One V-belt pulley is wanted for the weapon of a combat robot. It sits on the weapon's hub and is driven by a section A belt, 13 × 8 mm, from a motor pulley of 80 mm pitch diameter. The weapon must turn 1.6 times slower than the motor, at 2,000 rpm.

The hub is 79.94 mm in diameter and gives 23 mm of seat from its end to a shoulder. A key 8 mm wide and 20 mm long stands 3 mm out of it. The pulley also has to be kept from creeping off the end. A fixed guard wall runs round its rear at 72 mm radius.

Peak torque is 15 N m; when the weapon hits something the belt slips. Dust and grit get in. Keep it light.

The ratio fixes the pitch diameter: 80 × 1.6 = 128 mm. With the belt's top 3.3 mm above the pitch line, the outside is 134.6 mm and clears the guard by 4.7 mm.

The pulley is 20 mm wide, which fits the 23 mm seat. The groove is 13.3 mm wide at the top and 12 mm deep, with sides at 38° to each other. The 8 mm belt then hangs more than 3 mm above the floor and grips on its flanks alone, with room for grit beneath.

A groove of 40° would be wrong: that is the angle of a straight belt, and its sides close up as it bends round the pulley. It would bear mostly on its lower edges, grip less and wear there. At this pitch diameter section A needs 38°, and the width at the top gives it its 11 mm at the pitch diameter.

The bore is 80 mm, with a keyway reaching 43.3 mm from the axis. At 15 N m the key sees only 375 N. An M6 set screw goes in through the groove's floor and holds the pulley along the hub. There are 15 mm of metal there, so a 12 mm screw stays below the belt.

Turned from 6061, it weighs about 0.4 kg; steel would be about 1.1.

CAD program (build123d, mm):

```python
"""Disc pulley."""

import math
from functools import cache
from build123d import *

EDGE = 0.5  # lead-in chamfer of turned pieces
ROTOR_D = 80
ROTOR_KEY, ROTOR_KEY_DEPTH = (8, 7, 20), 4
GROOVE_PITCH_W = 11  # section A's width at the pitch diameter
BELT_PITCH_H = 3.3
GROOVE_ANGLE = 38  # for section A above 118 of pitch diameter; a straight belt has 40
DISC_PULLEY_D = 128
PULLEY_W = 20
GROOVE_DEPTH = 12
LOW = (Align.CENTER, Align.CENTER, Align.MIN)


def end_rims(part):
    """The round edges of a turned piece's two ends."""
    ends = part.edges().filter_by(GeomType.CIRCLE).group_by(Axis.Z)
    return ends[0] + ends[-1]


def key_slot(bore, key, key_depth, length):
    """A hub's keyway on +x, from z = -length to length."""
    with BuildPart() as slot:
        Box(bore / 2 + key[1] - key_depth + 0.3, key[0], 2 * length, align=(Align.MIN, Align.CENTER, Align.CENTER))
    return slot.part


def pulley(pitch_d, bore, key, key_depth):
    """Section A pulley centred on z = 0, with a keyway on +x and an M6 set screw on +y."""
    outside, slope = pitch_d / 2 + BELT_PITCH_H, math.tan(math.radians(GROOVE_ANGLE / 2))
    top = GROOVE_PITCH_W / 2 + BELT_PITCH_H * slope
    floor = top - GROOVE_DEPTH * slope
    with BuildPart() as part:
        Cylinder(outside, PULLEY_W)
        Hole(bore / 2)
        chamfer(end_rims(part), EDGE)
        with BuildSketch(Plane.XZ):
            Polygon((outside, top), (outside - GROOVE_DEPTH, floor), (outside - GROOVE_DEPTH, -floor), (outside, -top), align=None)
        revolve(axis=Axis.Z, mode=Mode.SUBTRACT)
        add(key_slot(bore, key, key_depth, PULLEY_W), mode=Mode.SUBTRACT)
        Cylinder(3, outside, rotation=(-90, 0, 0), align=LOW, mode=Mode.SUBTRACT)
    return part.part


@cache
def make_disc_pulley():
    return pulley(DISC_PULLEY_D, ROTOR_D, ROTOR_KEY, ROTOR_KEY_DEPTH)


result = make_disc_pulley()
```
